- The small trailing wheel under the head of a toy that runs on smooth indoor floors.
- It turns freely on a fixed 1 mm steel pin, whose axis is 2.5 mm above the floor.
- Two lugs stand beside it, their faces 2.1 mm either side of the wheel's middle.
- The toy travels at 0.37 m/s. The wheel's carrier also swivels right round, so the wheel is often twisted on the spot.
- Load: under 0.5 N in play, and 8.4 N when a child leans on the toy.
- Hair and dust are to be expected; nobody will oil it.
- 200,000 a year, at the lowest cost.

The axis height makes the wheel 5 mm across. At 0.37 m/s it turns about 24 times a second, but rubs on its pin at only 0.07 m/s. Moulded acetal stands that with no bushing, and the hard tread twists on the floor more easily than rubber would.

The wheel is 3.8 mm wide and has 0.2 mm of room at each lug. The bore is 1.1 mm. A leaning child presses it with 8.4 / 3.65 = 2.3 MPa, which is little.

Radii of 0.8 mm on both edges leave a flat tread 2.2 mm wide, so less of it scrubs when the carrier swings round. They also give the mould a place to part without a seam across the tread.

A gate mark could stand up to 0.5 mm proud and jam against a lug. It lies in a dimple 0.5 mm deep in one side.

The model, in build123d:

```python
"""Front wheel."""

import math
from build123d import *

DRAFT = 0.7
SHAFT_D = 1
RUN = 0.1
FRONT_WHEEL_D = 5
FRONT_WHEEL_WIDTH = 3.8
DIMPLE_D, DIMPLE_DEPTH = 1.1, 0.5  # sinks the gate mark under a face that runs close to another
DIMPLE_X = 1.4


def post(x, y, d, z0, z1, draft=DRAFT):
    """An upright boss or hole with its diameter at z0, which narrows toward z1."""
    plane, high = Plane((x, y, z0), z_dir=(0, 0, z1 - z0)), abs(z1 - z0)
    return Solid.make_cone(d / 2, d / 2 - high * math.tan(math.radians(draft)), high, plane) if draft else Solid.make_cylinder(d / 2, high, plane)


def bore(d, z0, z1, lead=0.15):
    """A hole along z with a lead-in at z0."""
    step = math.copysign(lead, z1 - z0)
    return Solid.revolve(Face(Wire.make_polygon([(0, 0, z0), (d / 2 + lead, 0, z0), (d / 2, 0, z0 + step), (d / 2, 0, z1), (0, 0, z1)])), 360, Axis.Z)


def dimple(x, y, z, way=-1):
    """The pocket round a gate, sunk into a face at z: downward, or with way = 1 upward."""
    return post(x, y, DIMPLE_D, z, z + way * DIMPLE_DEPTH, 10)


with BuildPart() as wheel:
    Cylinder(FRONT_WHEEL_D / 2, FRONT_WHEEL_WIDTH)
    fillet(wheel.edges().filter_by(GeomType.CIRCLE), 0.8)
    add(bore(SHAFT_D + RUN, FRONT_WHEEL_WIDTH / 2, -FRONT_WHEEL_WIDTH / 2), mode=Mode.SUBTRACT)
    add(dimple(DIMPLE_X, 0, FRONT_WHEEL_WIDTH / 2), mode=Mode.SUBTRACT)

result = wheel.part
```
